This piece closes the stern of a dry tubular hull and carries a flooded tail. Datum: the tail seam on the hull's axis; z aft, x starboard, y up.
- Hull: 230 outside, end face at z -1. Bore 218.5 to z -13, then a 20° ramp to 216 H8, which runs to z -34. Eight M4 countersunk holes at z -9.5, 6° either side of each diagonal.
- Rack end disc to support: 195.4 across, z -26 to -14; screw heads reach z -10.
- Tail fairing: bore 221, z 1 to 19; M4 holes at z 9.5 at the same angles, four M3 at z 8 on the diagonals.
- M10 ports: relief valve (0, 88), optical connector (-14, 42).
- Anodes, 24 across, M5: (-90, 10), (-82, 40).
- M6 trim studs: (5.7, -77.7), (-63.2, -45.6).
- Sea water at 30 bar on the aft side: 110 kN.
- 40 a year.

The 110 kN decides the plate. Resting on its shoulder at a mean radius of 112, an 18 mm plate sees 1.24 x 3.02 x (112 / 18)² = 145 MPa, against about 240 for 6061-T6. The ports raise that locally, so a pressure test must confirm it.

It is turned from billet, which gives the seal diameter, the shoulder and both registers a common axis. The 31 mm spigot carries two O-ring grooves. A larger step behind them fills the hull's 218.5 bore and takes the hull's M4 screws. Those threads are on the wet side of the rings, so they are blind, with 1.5 mm left under the drill's point.

The spigot's inside is a 196 dish that carries the rack's disc with 0.3 mm all round. Hard anodising resists the sea, and the spigot is turned small enough for the coating to grow. The anodes sit on bare spot faces, 25 across and 0.5 deep.

The model, in CadQuery:

```python
"""Aft bulkhead."""

import math

import cadquery as cq

HULL_R = 115
LAND = 1  # half the width of the collar that shows at the tail seam
SEAL_R = 108
FRAME_R = 98
COAT = 0.02  # by which hard anodising grows on each face; it runs through all glands, and their fits leave room for it
SPIGOT_R = SEAL_R - 0.05 - 2 * COAT
RELIEF_R, SEAL_RAMP = 109.25, 3.4  # the screws pierce a wider bore, which the O-rings pass untouched; a 20 degree ramp follows
STEP_R = RELIEF_R - 0.1
AFT_STEP = 13
AFT_GROOVES = (-26.5, -19)
HULL_GROOVE_W, HULL_GROOVE_R = 4.8, SEAL_R - 2.8  # 20% squeeze on 3.5 mm cord
AFT_SPIGOT_L = 32
BULKHEAD_T = 18
FIN_ANGLES = (45, 135, 225, 315)
TAIL_ANGLES, TAIL_SCREW, TOE_SCREW = [a + d for a in FIN_ANGLES for d in (-6, 6)], 9.5, 8
VALVE_AT = (0, 88)
OPTICAL_AT = (-14, 42)
ANODE_SEAT = 25
ANODE_SINK = 0.5
AFT_ANODES = [(-90, 10), (-82, 40)]
TRIM_STUDS = [(-38, -68), (38, -68)]
AFT_TRIM_TURN = -25
REGISTER_R = 110.4
PITCH = {3: 0.5, 4: 0.7, 5: 0.8, 6: 1, 8: 1.25, 10: 1.5, 12: 1.75}  # ISO 261, coarse


def radial(angle, z, r=HULL_R):
    """A place on a cylinder about Z, looking outward."""
    x, y = math.cos(math.radians(angle)), math.sin(math.radians(angle))
    return cq.Plane(origin=(r * x, r * y, z), xDir=(0, 0, -1), normal=(x, y, 0))


def tapped(plane, d, depth, points=((0, 0),), above=0.2):
    """Blind threads, with the tap drill two pitches deeper."""
    places = cq.Workplane(plane).workplane(offset=above).pushPoints(points)
    thread = places.circle(d / 2).extrude(-(depth + above))
    drill = places.circle((d - PITCH[d]) / 2).extrude(-(depth + 2 * PITCH[d] + above))
    return thread.union(drill)


def male_corners(length, step):
    """From the tip of a spigot, over its seal diameter, up to the step that takes the screws; the seam is at z = 0."""
    return [(SPIGOT_R - 0.5, -length), (SPIGOT_R, 1.4 - length), (SPIGOT_R, 0.3 - step - SEAL_RAMP), (STEP_R, 0.3 - step)]


part = (
    cq.Workplane("XZ")
    .moveTo(0, 0)
    .lineTo(FRAME_R - 3, 0)
    .tangentArcPoint((FRAME_R, -3), relative=False)
    .polyline(
        [
            (FRAME_R, 7 - AFT_SPIGOT_L),
            (FRAME_R + 4, -AFT_SPIGOT_L),
            *male_corners(AFT_SPIGOT_L, AFT_STEP),
            (STEP_R, -LAND),
            (HULL_R, -LAND),
            (HULL_R, LAND),
            (REGISTER_R, LAND),
            (REGISTER_R, BULKHEAD_T - 1),
            (REGISTER_R - 1, BULKHEAD_T),
            (0, BULKHEAD_T),
        ],
        includeCurrent=True,
    )
    .close()
    .revolve(360, (0, 0), (0, 1))
)

for z in AFT_GROOVES:
    part = part.cut(
        cq.Workplane("XY", origin=(0, 0, z - HULL_GROOVE_W / 2))
        .circle(SEAL_R + 0.5)
        .circle(HULL_GROOVE_R)
        .extrude(HULL_GROOVE_W)
    )

for a in TAIL_ANGLES:
    part = part.cut(tapped(radial(a, -TAIL_SCREW, STEP_R), 4, 7.2))
    part = part.cut(tapped(radial(a, TAIL_SCREW, REGISTER_R), 4, 8.5))
for a in FIN_ANGLES:
    part = part.cut(tapped(radial(a, TOE_SCREW, REGISTER_R), 3, 7))

# Bare spot faces, each with its thread
seat = cq.Plane(origin=(0, 0, BULKHEAD_T - ANODE_SINK))
part = part.cut(cq.Workplane(seat).pushPoints(AFT_ANODES).circle(ANODE_SEAT / 2).extrude(ANODE_SINK))
part = part.cut(tapped(seat, 5, 9.4, AFT_ANODES))

top = cq.Plane(origin=(0, 0, BULKHEAD_T))
part = part.cut(tapped(top, 6, 12, TRIM_STUDS).rotate((0, 0, 0), (0, 0, 1), AFT_TRIM_TURN))
part = part.cut(cq.Workplane("XY").pushPoints([VALVE_AT, OPTICAL_AT]).circle(10 / 2).extrude(BULKHEAD_T))  # M10 ports

result = part
```
